- Body of a servo motor; joins two end shields, holds the stator and sheds about 140 W to still air.
- Datum: front joint face; the rear joint face is at 140.
- Stator: steel, 120.18 mm outside, 68 long, front end at 16. A 4 x 6 mm pin, pressed through the wall at 71 in the middle of the connector side, enters a notch in it. Must stay tight at 100 °C under 28.65 N m.
- Shield spigots: 118.92 front, 120.92 rear, both 5.5 long with O-rings. Each shield has M6 screws at (57, 38) and every 90°, and a 6 mm dowel at (55.5, -38).
- M8 bolts with 13 mm heads, at 51.3 by 51.3 from the axis, are put in alongside the body.
- Connector side (+X): base 42 x 52.8 centred at 84, four M3 on 24 x 47; cover from 106 to 137, two M2.5 at 121.3, 8 each side of the middle. Phase leads exit at 95, y = 8, through a 16 x 10 bush; brake leads exit at 128 through a 10 mm bush, then run forward to the base. M4 earth screw at 72.5, y = -12, under the base.
- Stay within 130 mm square. IP65.
- Quantity: 20,000 a year.

The section hardly changes along its length, so it is extruded in 6063-T6 and cut to 140 mm. The corners are notched 21.5 mm deep, which puts the walls 7.8 mm from the bolt axes; a 13 mm head needs 6.5. Eight 5 mm bores run the full length, and four of them become the M6 thread cores at both ends.

The bore is stepped so that the stator enters from the rear: 121 mm for the rear spigot, 120.4 to pass, 120.0 to grip, and 119 as a stop at station 16. The 0.18 mm interference falls to 0.07 at 100 °C. Heating to 160 °C opens 0.2 mm of play for assembly.

The two seats on the connector side are skimmed 0.3 mm, so that gaskets lie on bare, flat metal. The M2.5 holes are blind and leave a 0.8 mm floor, so water cannot follow the screws. That floor is thin, and the drill depth must be held. The holes must also be cut flat at the bottom, for a 118° drill point would leave only 0.3 mm.

The brake leads cross from the cover to the base in a channel 4 mm wide and 2.2 mm deep. It runs under both gaskets and lies open between them, so it must be filled flush with silicone sealant from 100.5 to 108.5, or water gets in. The rest of the outside is painted.

The body does not shed 140 W to still air, and there is no room within 130 mm square to cure that. It has 0.08 m² of outer surface, which at 12 W/m²K and 60 °C above the air sheds about 60 W; 140 W would take 0.19 m². Nine more grooves in each of the three free sides would leave 2 mm of wall over the stator, and add only 0.018 m², or 13 W. With the grooves as they are, the other 80 W must leave through the front shield, so the motor may run at its full rating only on a metal mounting plate, such as aluminium 400 x 400 x 20 mm. The lead engineer must choose: either the data sheet demands such a plate, or the motor gets a lower rating.

The part in CadQuery (millimetres):

```python
"""Housing. Z runs to the rear from the front joint face, and +X points to the connector side.
Sizes that end in _AT count from the motor's mounting face, 18 ahead of that joint face."""

from math import cos, radians, sin, tan
import cadquery as cq

FRAME = 130
HALF = FRAME / 2
HOUSING_AT, HOUSING_L = 18, 140
THREADS = {2.5: (0.45, 2.05, 2.9), 3: (0.5, 2.5, 3.4), 4: (0.7, 3.3, 4.5), 6: (1, 5, 6.6)}
LEAD_IN = 0.5
LOBE_HALF, NOTCH_FOOT, LOBE_R = 43.5, 47.6, 3
GROOVES, GROOVE_W = (26.5, 32), 4
GROOVE_DEPTH = 3
TIE = (57, 38)
TIES = [(TIE[0], TIE[1]), (-TIE[1], TIE[0]), (-TIE[0], -TIE[1]), (TIE[1], -TIE[0])]
PORT = (55.5, -38)
PORTS = [PORT, (-PORT[1], PORT[0]), (-PORT[0], -PORT[1]), (PORT[1], -PORT[0])]  # lightening ports in the four free lobes
TIE_THREAD_DEPTH = 14
DOWEL, DOWEL_D, DOWEL_L, DOWEL_OUT = PORTS[0], 6, 12, 4  # clocks each shield
FRONT_REGISTER_D = 119
STATOR_SEAT_D = 120
REAR_REGISTER_D = 121
BRAKE_ROOM_D, REAR_REGISTER_L, BORE_RAMP = 120.4, 6, 1  # passes the stator, and leaves a floor under the lead cover's threads
STATOR_SEAT_END_AT = 105
STATOR_PIN_AT = 89
STATOR_PIN_D = 4
POWER_AT, PAD_L, PAD_SKIM, COVER_SEAT_RIM = 102, 44, 0.3, 0.7
PHASE_WAY_AT, PHASE_Y, PHASE_WAY = 113, -8, (16, 10)  # the phase leads come up into the connector base
EARTH_AT, EARTH_Y = 90.5, 12  # earth screw
BRAKE_HOLE_AT, BRAKE_BUSH_D = 146, 10
CHANNEL_AT, CHANNEL_Y, CHANNEL_L, CHANNEL_W, CHANNEL_DEPTH = 122.5, 4, 17, 4, 2.2
BUSH_GRIP = 0.2
BASE_PITCH = (24, 47)
COVER_AT = POWER_AT + PAD_L / 2
COVER_L = 31
COVER_W = 25
COVER_SCREW = (15.3, 8)
COVER_DRILL_DEPTH, COVER_THREAD_DEPTH = 4.1, 3.4  # blind, so that no water follows the screws
STACK_AT = 34


def turned_by(point, angle):
    x, y, *rest = point
    c, s = cos(radians(angle)), sin(radians(angle))
    return (x * c - y * s, x * s + y * c, *rest)


def around(points, count):
    return [turned_by(p, 360 * k / count) for k in range(count) for p in points]


def rounded(before, corner, after):
    """The arc that rounds a corner (x, y, radius): its start, middle and end."""
    point, radius = cq.Vector(*corner[:2]), corner[2]
    back = (cq.Vector(*before[:2]) - point).normalized()
    on = (cq.Vector(*after[:2]) - point).normalized()
    half = back.getAngle(on) / 2
    return (point + back * (radius / tan(half)),
            point + (back + on).normalized() * (radius / sin(half) - radius),
            point + on * (radius / tan(half)))


def outline(points):
    """A closed outline through corners (x, y, corner radius)."""
    arcs = [rounded(points[k - 2], points[k - 1], points[k]) for k in range(len(points))]
    start, middle, end = arcs[0]
    wire = cq.Workplane("XY").moveTo(start.x, start.y).threePointArc(middle, end)
    for start, middle, end in arcs[1:]:
        wire = wire.lineTo(start.x, start.y).threePointArc(middle, end)
    return wire.close()


def section(points):
    """Half a section, (r, z), for a revolve about Z."""
    return cq.Workplane("XZ").polyline(points).close()


def tap_drill_depth(size, depth):
    return depth + 2 * THREADS[size][0]


def tapped(size, depth):
    """A blind tapped hole from z = 0 downward, with its tap drill's point."""
    core, floor = THREADS[size][1] / 2, -tap_drill_depth(size, depth)
    return section([(0, 0), (size / 2, 0), (size / 2, -depth), (core, -depth), (core, floor),
                    (0, floor - core / tan(radians(59)))]).revolve(360, (0, 0, 0), (0, 1, 0))


def drilled(d, depth):
    return section([(0, 0), (d / 2, 0), (d / 2, -depth),
                    (0, -depth - d / 2 / tan(radians(59)))]).revolve(360, (0, 0, 0), (0, 1, 0))


def facing_side(r, z):
    """A face at r that looks toward the connector side; its x runs to the rear and its y is the piece's -Y."""
    return cq.Plane(origin=(r, 0, z), xDir=(0, 0, 1), normal=(1, 0, 0))


def body_outline():
    """The body's section: a square with notched corners that leave room for the mounting bolts."""
    eighth = []
    for y in GROOVES:
        floor = HALF - GROOVE_DEPTH
        eighth += [(HALF, y, 0.5), (floor, y, 1), (floor, y + GROOVE_W, 1), (HALF, y + GROOVE_W, 0.5)]
    eighth += [(HALF, LOBE_HALF, LOBE_R), (NOTCH_FOOT, LOBE_HALF, 1.5)]
    return around(eighth + [(y, x, r) for x, y, r in reversed(eighth)], 4)


HOUSING_BORE_CUT = [(REAR_REGISTER_D / 2 + LEAD_IN, HOUSING_L), (REAR_REGISTER_D / 2, HOUSING_L - 0.8),
                    (REAR_REGISTER_D / 2, HOUSING_L - REAR_REGISTER_L), (BRAKE_ROOM_D / 2, HOUSING_L - REAR_REGISTER_L - BORE_RAMP),
                    (BRAKE_ROOM_D / 2, STATOR_SEAT_END_AT - HOUSING_AT + BORE_RAMP), (STATOR_SEAT_D / 2, STATOR_SEAT_END_AT - HOUSING_AT),
                    (STATOR_SEAT_D / 2, STACK_AT - HOUSING_AT), (FRONT_REGISTER_D / 2, STACK_AT - HOUSING_AT), (FRONT_REGISTER_D / 2, 0)]
HOUSING_MOUTH_CUT = [(FRONT_REGISTER_D / 2 + LEAD_IN, 0), (FRONT_REGISTER_D / 2, 0.8)]
PAD_R = HALF - PAD_SKIM
BASE_THREAD_DEPTH = 5.2
COVER_SCREWS = [(COVER_SCREW[0], side * COVER_SCREW[1]) for side in (1, -1)]
DOWEL_PORT, DOWEL_SEAT_D = (DOWEL_D - 0.2, DOWEL_L - DOWEL_OUT + 0.6), DOWEL_D - 0.03
STATOR_PIN_SEAT_D, BRAKE_WAY_D = STATOR_PIN_D - 0.02, BRAKE_BUSH_D - BUSH_GRIP
COVER_SEAT, COVER_SEAT_R = (COVER_L + COVER_SEAT_RIM, COVER_W + 2 * COVER_SEAT_RIM), 3
SIDE_MOUTHS = [(STATOR_PIN_AT, STATOR_PIN_SEAT_D), (BRAKE_HOLE_AT, BRAKE_WAY_D)]  # station and diameter

base_thread, dowel_port = tapped(3, BASE_THREAD_DEPTH), drilled(*DOWEL_PORT)
pad = facing_side(PAD_R, -HOUSING_AT)


def above_pad(height, x, y):
    """A workplane at a height over the pad, centred on the pad's (x, y)."""
    return cq.Workplane(pad).workplane(offset=height).center(x, y)


def phase_way(height, grow):
    """The outline of the phase leads' bush, larger all round by grow."""
    return above_pad(height, PHASE_WAY_AT, PHASE_Y).slot2D(PHASE_WAY[0] + 2 * grow, PHASE_WAY[1] + 2 * grow, 90)


window = phase_way(1, -BUSH_GRIP / 2).extrude(-10)
mouth = phase_way(-LEAD_IN, -BUSH_GRIP / 2).extrude(2 * LEAD_IN, taper=-45)

housing = (
    outline(body_outline()).extrude(HOUSING_L)
    .pushPoints(TIES + PORTS).circle(THREADS[6][1] / 2).cutThruAll()
    .cut(section(HOUSING_BORE_CUT + [(0, 0), (0, HOUSING_L)]).revolve(360, (0, 0, 0), (0, 1, 0)))
    .cut(section(HOUSING_MOUTH_CUT + [(0, 0.8), (0, 0)]).revolve(360, (0, 0, 0), (0, 1, 0)))
)
for end in (0, HOUSING_L):
    joint = cq.Workplane("XY", origin=(0, 0, end))
    housing = (
        housing
        .cut(joint.pushPoints(TIES).circle(3).extrude(TIE_THREAD_DEPTH, both=True))
        .cut(joint.pushPoints([DOWEL]).circle(DOWEL_SEAT_D / 2).extrude(DOWEL_L - DOWEL_OUT, both=True))
    )
housing = (
    housing
    .cut(dowel_port.mirror("XY").translate((*DOWEL, 0)))
    .cut(dowel_port.translate((*DOWEL, HOUSING_L)))
)

# Sealing faces of the connector base and the lead cover
housing = (
    housing
    .cut(above_pad(0, POWER_AT, 0).rect(PAD_L, 2 * GROOVES[0] + 2).extrude(1))
    .cut(above_pad(0, COVER_AT, 0).rect(2 * COVER_SEAT[0], COVER_SEAT[1]).extrude(1).edges("|X").fillet(COVER_SEAT_R))
    .cut(above_pad(0, POWER_AT, 0).rarray(*BASE_PITCH, 2, 2).eachpoint(lambda loc: base_thread.val().moved(loc), True))
)

# Ways for the leads, the stator's pin and the earth screw: the holes lie inside a gasket,
# but the brake leads' channel runs under both gaskets and is filled with sealant
housing = housing.cut(window).cut(mouth)
for station, d in SIDE_MOUTHS:
    housing = (
        housing
        .cut(above_pad(1, station, 0).circle(d / 2).extrude(-10))
        .cut(above_pad(-LEAD_IN, station, 0).circle(d / 2).extrude(2 * LEAD_IN, taper=-45))
    )
housing = (
    housing
    .cut(above_pad(1, EARTH_AT, EARTH_Y).circle(4 / 2).extrude(-10))
    .cut(above_pad(0, CHANNEL_AT, CHANNEL_Y).slot2D(CHANNEL_L, CHANNEL_W).extrude(-CHANNEL_DEPTH))
)

# Blind threads of the lead cover
for d, depth in ((2.5, COVER_THREAD_DEPTH), (THREADS[2.5][1], COVER_DRILL_DEPTH)):
    housing = housing.cut(above_pad(0, COVER_AT, 0).pushPoints(COVER_SCREWS).circle(d / 2).extrude(-depth))

result = housing
```
